This part encloses the motor, belt and wiring of a mixer. Datum: the inside of the steel back plate, at the driven pulley's axis.

1. Plate: 240 mm wide, from 140 mm above to 256 mm below the datum. Holes for 4.2 mm tapping screws, driven from behind, at (±64, 134), (±114, 30), (±114, -150) and (±55, -250) mm. A 1.5 mm foam seal lies between.
2. Pulley with belt: 207 mm across, up to 47 mm deep.
3. Motor: 120 mm across, its axis 156 mm below the datum, reaching 200 mm out. Its fan needs about 10 L/s, with inlet and outlet apart.
4. An air guide is screwed in 62 mm either side of the motor's axis, 207 mm out.
5. Switch on one side: body 58 × 42 mm, screws 74 mm apart.
6. Rain from above, hosing, knocks. The housing is to meet IP44. Mains voltage inside. 20,000 a year.

A deep hood with many fixings, at this volume, is an injection moulding. Flame-retardant polypropylene stands knocks and wet cement and suits a housing with mains inside. The wall is 3 mm and the body's sides have 2 degrees of draft.

The top is crowned, so rain runs off. All air slots are in the underside: 90 near the plate for the outlet and 90 further out for the inlet, each 0.8 × 21 mm. Slots 4 mm wide would let in a 1 mm wire and so miss IP44, where the gap must be under 1 mm. The bars between the slots are 1.6 mm wide and short, so that a push of 1 N bends one by only about 0.04 mm. Each group has 1500 mm² open, so at 10 L/s the air passes at about 7 m/s; whether the fan moves 10 L/s through them must be measured. Cement can clog slots this narrow, so they are to be brushed clean after work. The slots do not stop water: IP44 also asks for protection from splashes from all sides, and the mixer is hosed. Whether the live parts stay dry under both must be tested with the air guide fitted.

Eight bosses in the rim take the screws from behind. Each ends in a 1 mm pad that limits the squeeze on the seal. Two bosses inside hold the air guide. The switch sits on a raised frame, which gives it a flat seat on the drafted side. Frame and slots need one slide each in the mould; the slots' blades are 0.8 mm thick and 3 mm high.

CAD program (FreeCAD, mm):

```python
"""Cover. The origin is on the driven pulley's axis, at the rim's edge: 1 mm out from the back plate's inside. y is up, z points away from the plate."""

import FreeCAD as App
import Part
from FreeCAD import Vector
from math import radians, sqrt, tan

MOTOR_Y = -156
COVER_WALL, COVER_DRAFT, RIM_H, RIM_HALF, RIM_TOP, RIM_LOW, RIM_SHOULDER = 3, 2, 22, 120, 140, -256, 40
CROWN_CENTRE = (-158, -15)  # of the arc over the cover's top, as (y, z)
COVER_BODY, COVER_BAND = (111, 277, 222, 245, -238, 24), (50, 293, 234, 258, -214, 8)
COVER_GAP = 1
COVER_PAD_D = 6
COVER_SCREW_IN = 6  # the screws come from behind the plate
COVER_SCREWS = [(s * x, y) for s in (-1, 1) for x, y in ((64, RIM_TOP - COVER_SCREW_IN), (RIM_HALF - COVER_SCREW_IN, 30), (RIM_HALF - COVER_SCREW_IN, -150), (55, RIM_LOW + COVER_SCREW_IN))]
SWITCH_Y = -30
SWITCH_Z = 110
SWITCH_CUT = (60, 44)
SWITCH_SCREW = 37
SWITCH_X, SWITCH_FRAME, SWITCH_BOSS_D, SWITCH_PILOT_L = -118, 3, 10, 11  # screwed to a raised frame from outside, once the cover is on
VENTS = [(x, z + 2.4 * k) for x in (-61.5, -38, -14.5, 14.5, 38, 61.5) for z in (84, 166) for k in range(15)]
VENT_W, VENT_L = 0.8, 21  # too narrow for a 1 mm wire (IP44), and short, so that the bars between stay stiff
GUIDE_T = 2
GUIDE_TOP = 204
GUIDE_SCREWS, GUIDE_BOSS_L = [(x, MOTOR_Y) for x in (-62, 62)], 30


def cones(places, bottom, top, length, z=0):
    """Equal cones standing at height z, from radius bottom to radius top."""
    return [Part.makeCone(bottom, top, length, Vector(x, y, z)) for x, y in places]


def tapered_prism(corners, radius, height, taper):
    """A prism with rounded corners, given counterclockwise; its sides lean in by taper degrees."""
    points = [Vector(x, y, 0) for x, y in corners]
    normals = [(b - a).cross(Vector(0, 0, 1)).normalize() for a, b in zip(points, points[1:] + points[:1])]
    wires = []
    for z, r in ((0, radius), (height, radius - height * tan(radians(taper)))):
        arcs = []
        for i, corner in enumerate(points):
            before, after = normals[i - 1], normals[i]
            centre = corner - (before + after) * (radius / (1 + before.dot(after))) + Vector(0, 0, z)
            middle = (before + after).normalize()
            arcs.append((centre + before * r, centre + middle * r, centre + after * r))
        edges = []
        for arc, following in zip(arcs, arcs[1:] + arcs[:1]):
            edges.append(Part.Arc(*arc).toShape())
            edges.append(Part.LineSegment(arc[2], following[0]).toShape())
        wires.append(Part.Wire(edges))
    return Part.makeLoft(wires, True, True)


def rectangle(width, height):
    x, y = width / 2, height / 2
    return [(-x, -y), (x, -y), (x, y), (-x, y)]


def rim(inset=0):
    half, top, low, cut = RIM_HALF - inset, RIM_TOP - inset, RIM_LOW + inset, RIM_SHOULDER - 0.586 * inset
    corners = [(-half, low), (half, low), (half, top - cut), (half - cut, top), (cut - half, top), (-half, top - cut)]
    return tapered_prism(corners, 20 - inset, RIM_H - inset, 1.5)


COVER_LEAN = tan(radians(COVER_DRAFT))


def hood(sizes, inset):
    """The cover's body or its raised band: a crowned side view between two drafted sides."""
    half, crown, knee_z, end_z, low, edge = sizes
    half, crown, knee_z, end_z, low, start = half - inset, crown - inset, knee_z - inset, end_z - inset, low + inset, 10

    def on_crown(z):
        return Vector(-RIM_HALF, CROWN_CENTRE[0] + sqrt(crown**2 - (z - CROWN_CENTRE[1]) ** 2), z)

    arc = Part.Arc(on_crown(start), on_crown((start + knee_z) / 2), on_crown(knee_z)).toShape()
    lines = Part.makePolygon([
        on_crown(knee_z),
        Vector(-RIM_HALF, low, end_z),
        Vector(-RIM_HALF, low - (end_z - start) * COVER_LEAN, start),
        on_crown(start),
    ])
    body = Part.Face(Part.Wire([arc] + lines.Edges)).extrude(Vector(2 * RIM_HALF, 0, 0))
    knee = [e for e in body.Edges if abs(e.CenterOfMass.z - knee_z) < 0.1]
    body = body.makeFillet(70 - inset, knee)
    highest = max(body.Edges, key=lambda e: e.CenterOfMass.z)
    body = body.makeFillet(edge + 6 - inset, [highest])

    top = half - 2 * end_z * COVER_LEAN
    outline = [(-half, 0), (half, 0), (top, 2 * end_z), (-top, 2 * end_z), (-half, 0)]
    drafted = Part.Face(Part.makePolygon([Vector(x, -2 * end_z, z) for x, z in outline])).extrude(Vector(0, 4 * end_z, 0))
    body = body.common(drafted).removeSplitter().Solids[0]
    sides = [f for f in body.Faces if abs(f.normalAt(0, 0).x) > 0.9]
    return body.makeFillet(edge - inset, [e for f in sides for e in f.Edges if e.CenterOfMass.z > start + 0.1])


def cover_form(inset):
    """The cover's outside, or with an inset the room in it."""
    return rim(inset).fuse(hood(COVER_BODY, inset)).fuse(hood(COVER_BAND, inset)).removeSplitter()


SWITCH_SEAT = App.Placement(Vector(SWITCH_X, SWITCH_Y, SWITCH_Z), App.Rotation(Vector(1, 1, 1), 120))  # facing into the cover
SWITCH_SCREWS, SWITCH_RISE = [(s * SWITCH_SCREW, 0) for s in (-1, 1)], -SWITCH_X - COVER_BODY[0] + 2 * COVER_WALL


def switch_frame():
    outline = rectangle(*[size + 2 * SWITCH_FRAME for size in SWITCH_CUT])
    frame = tapered_prism(outline, 2 + SWITCH_FRAME, SWITCH_RISE, -1)
    frame = frame.fuse(cones(SWITCH_SCREWS, SWITCH_BOSS_D / 2, SWITCH_BOSS_D / 2 + 0.3, SWITCH_RISE))
    frame.Placement = SWITCH_SEAT
    return frame


def switch_openings():
    openings = tapered_prism(rectangle(*SWITCH_CUT), 2, SWITCH_RISE + COVER_WALL, 1)
    openings = openings.fuse(cones(SWITCH_SCREWS, 1.75, 1.55, SWITCH_PILOT_L))
    openings.Placement = SWITCH_SEAT
    return openings


def vent_openings():
    y, r, s = -220, VENT_W / 2, (VENT_L - VENT_W) / 2
    outline = Part.Wire([
        Part.LineSegment(Vector(-s, y, r), Vector(s, y, r)).toShape(),
        Part.Arc(Vector(s, y, r), Vector(s + r, y, 0), Vector(s, y, -r)).toShape(),
        Part.LineSegment(Vector(s, y, -r), Vector(-s, y, -r)).toShape(),
        Part.Arc(Vector(-s, y, -r), Vector(-s - r, y, 0), Vector(-s, y, r)).toShape(),
    ])
    slot = Part.Face(outline).extrude(Vector(0, -30, 0))
    return Part.makeCompound([slot.translated(Vector(x, 0, z)) for x, z in VENTS])


def cover_room():
    room = cover_form(COVER_WALL)
    for places, z, length in ((COVER_SCREWS, 0, RIM_H), (GUIDE_SCREWS, GUIDE_TOP + GUIDE_T, GUIDE_BOSS_L)):  # bosses for tapping screws 4.2
        room = room.cut(cones(places, 4.3, 4.7, length, z))
        room = room.fuse(cones(places, 1.75, 1.55, length - COVER_WALL - 1, z))
    return room


def cover_pads():
    pads = []
    for x, y in COVER_SCREWS:
        foot = Vector(x, y, -COVER_GAP)
        pads.append(Part.makeCylinder(COVER_PAD_D / 2, COVER_GAP, foot).cut(Part.makeCylinder(3.5 / 2, COVER_GAP, foot)))
    return pads


cover = (
    cover_form(0)
    .fuse(switch_frame())
    .cut(cover_room())
    .cut(switch_openings())
    .cut(vent_openings())
    .fuse(cover_pads())
    .removeSplitter()
)

result = cover
Part.show(result)
```
